- Joins a motor to a gear housing and clamps the ring gear between them. Peak torque on the ring is 100 N m.
- Datum: the ring gear's rear face; plus is toward the motor.
- Ring gear: 85 mm outside, 12 thick, standing 9.3 mm out of the housing's 96 mm rim. A joint ring 85 x 1.5 lies round it at the rim.
- Twelve M4 x 25 screws on a 75 mm circle, at 15 degrees and every 30, reach through the ring into 8.5 mm deep threads.
- Motor flange: 89.96 mm, 5 thick, front face at +18. Six M4 x 12 screws on an 80 mm circle, at 30 degrees and every 60, each with a 5 x 1 O-ring. An 87 x 1.5 O-ring in the flange's rim seals against the bore round it.
- A wave generator 61.3 mm across and a 62 mm motor web must pass inside.
- A grease plug, M8 x 1 with an 11.5 mm sealing ring, is reached from the side.
- Grease fills the inside; any attitude.
- Outside at most 110 mm. 400 a year.

The clamp force must go through the ring gear, not round it. The recess is therefore 9 mm deep against the ring's 9.3 mm, and a 0.3 mm seam stays open at the rim. A rebate there leaves the 1.5 mm O-ring 1.15 mm of height.

The ring screws seat 6 mm behind the gear. A 25 mm screw then has 7 mm of thread in the housing. Their heads sink in 7.5 mm counterbores below the motor flange.

The 65 mm bore passes the wave generator and the motor's web. At the motor end a 90 mm recess centres the flange. Shallow pockets round the six threads hold small O-rings, because grease would otherwise creep out along the screws.

The grease port lies midway between two ring screws, with just under 2 mm of wall to each counterbore. A flat seat takes its sealing ring.

6061-T6 tube suits a ring that is mostly bore: it is turned, drilled from the motor side, and indexed once for the port.

The model, in CadQuery:

```python
"""Motor adapter.

z = 0 is its front rim, 9 mm before the ring gear's rear face, and z points to the motor.
Names in _Y are stations behind the gear housing's mounting face; the front rim is at 81.
"""

import math
import cadquery as cq

EDGE = 0.3  # broken edge
PITCH = {2: 0.4, 2.5: 0.45, 3: 0.5, 4: 0.7, 5: 0.8, 6: 1}
CLEAR = {2: 2.4, 3: 3.4, 4: 4.5, 5: 5.5}
DRILL_POINT = 140
GEAR_D = 96
ADAPTER_Y, SEAM = 81, 0.3  # the seam stays open with paint on both rims, so that the screws clamp the ring gear
RING_D, RING_W, RING_Y = 85, 12, 78
RING_PCD = 75
RING_ANGLES = range(15, 360, 30)
MOTOR_Y = 113
ADAPTER_BORE, RING_CBORE, RING_SCREW_Y = 65, 7.5, 96
CORD_GAP = 1.15
CORD_GROOVE = 2
SCREW_POCKET = (7.2, 0.75)
PLUG_Y, PLUG_ANGLE, PLUG_SEAT_R, PLUG_SEAT_D = 101, -60, 46, 14
PLUG_THREAD = (8, 1)
SHIELD_D, SHIELD_T, SHIELD_PCD, SHIELD_ANGLES, SHIELD_TAP = 90, 5, 80, range(30, 360, 60), 8.5
SHIELD_Y = MOTOR_Y - SHIELD_T

REBATE_D, REBATE_H = RING_D + 2 * CORD_GROOVE, CORD_GAP - SEAM
RIM_R, RIM_C = 1, 0.6  # outer and inner edge of the rear rim


def polar(r, angle):
    return r * math.cos(math.radians(angle)), r * math.sin(math.radians(angle))


def drill_depth(d, depth):
    """How deep the full diameter of the tap drill goes from the face for a blind thread."""
    return depth + 2.5 * PITCH[d]


def point_length(d):
    return d / 2 / math.tan(math.radians(DRILL_POINT / 2))


def tapped_hole(d, depth):
    """A blind thread with its tap drill, down from z = 0."""
    core, low = d - PITCH[d], drill_depth(d, depth)
    return (
        cq.Workplane("XZ")
        .polyline([
            (0, 0), (d / 2, 0), (d / 2, -depth), (core / 2, -depth),
            (core / 2, -low), (0, -low - point_length(core)),
        ])
        .close()
        .revolve(360, (0, 0, 0), (0, 1, 0))
        .val()
    )


def bolt_circle(pcd, angles):
    return [polar(pcd / 2, a) for a in angles]


floor = SHIELD_Y - ADAPTER_Y
rear = MOTOR_Y - ADAPTER_Y
ring_seat = RING_Y + RING_W - ADAPTER_Y

adapter = (
    cq.Workplane("XZ")
    .moveTo(REBATE_D / 2, 0)
    .lineTo(GEAR_D / 2 - EDGE, 0)
    .lineTo(GEAR_D / 2, EDGE)
    .lineTo(GEAR_D / 2, rear - RIM_R)
    .tangentArcPoint((GEAR_D / 2 - RIM_R, rear), relative=False)
    .lineTo(SHIELD_D / 2 + RIM_C, rear)
    .lineTo(SHIELD_D / 2, rear - RIM_C)
    .lineTo(SHIELD_D / 2, floor)
    .lineTo(ADAPTER_BORE / 2 + EDGE, floor)
    .lineTo(ADAPTER_BORE / 2, floor - EDGE)
    .lineTo(ADAPTER_BORE / 2, ring_seat + EDGE)
    .lineTo(ADAPTER_BORE / 2 + EDGE, ring_seat)
    .lineTo(RING_D / 2, ring_seat)
    .lineTo(RING_D / 2, REBATE_H + EDGE)
    .lineTo(RING_D / 2 + EDGE, REBATE_H)
    .lineTo(REBATE_D / 2, REBATE_H)
    .close()
    .revolve(360, (0, 0, 0), (0, 1, 0))
)

# ring gear screws, shield screws and their pockets, all from the shield's seat
shield_thread = tapped_hole(4, SHIELD_TAP)
adapter = (
    adapter.copyWorkplane(cq.Workplane("XY", origin=(0, 0, floor)))
    .pushPoints(bolt_circle(RING_PCD, RING_ANGLES))
    .cboreHole(CLEAR[4], RING_CBORE, SHIELD_Y - RING_SCREW_Y, floor)
    .pushPoints(bolt_circle(SHIELD_PCD, SHIELD_ANGLES))
    .cutEach(lambda loc: shield_thread.moved(loc), True)
    .pushPoints(bolt_circle(SHIELD_PCD, SHIELD_ANGLES))
    .hole(*SCREW_POCKET)
)

# radial plug hole, drawn on the plug's seat with z outward
plug_seat = cq.Plane(
    origin=(*polar(PLUG_SEAT_R, PLUG_ANGLE), PLUG_Y - ADAPTER_Y),
    xDir=(0, 0, 1),
    normal=(*polar(1, PLUG_ANGLE), 0),
)
adapter = adapter.cut(
    cq.Workplane(plug_seat).circle(PLUG_SEAT_D / 2).extrude(GEAR_D / 4)
).cut(
    cq.Workplane(plug_seat).circle(PLUG_THREAD[0] / 2).extrude(GEAR_D / 4 - PLUG_SEAT_R)
)

result = adapter
```
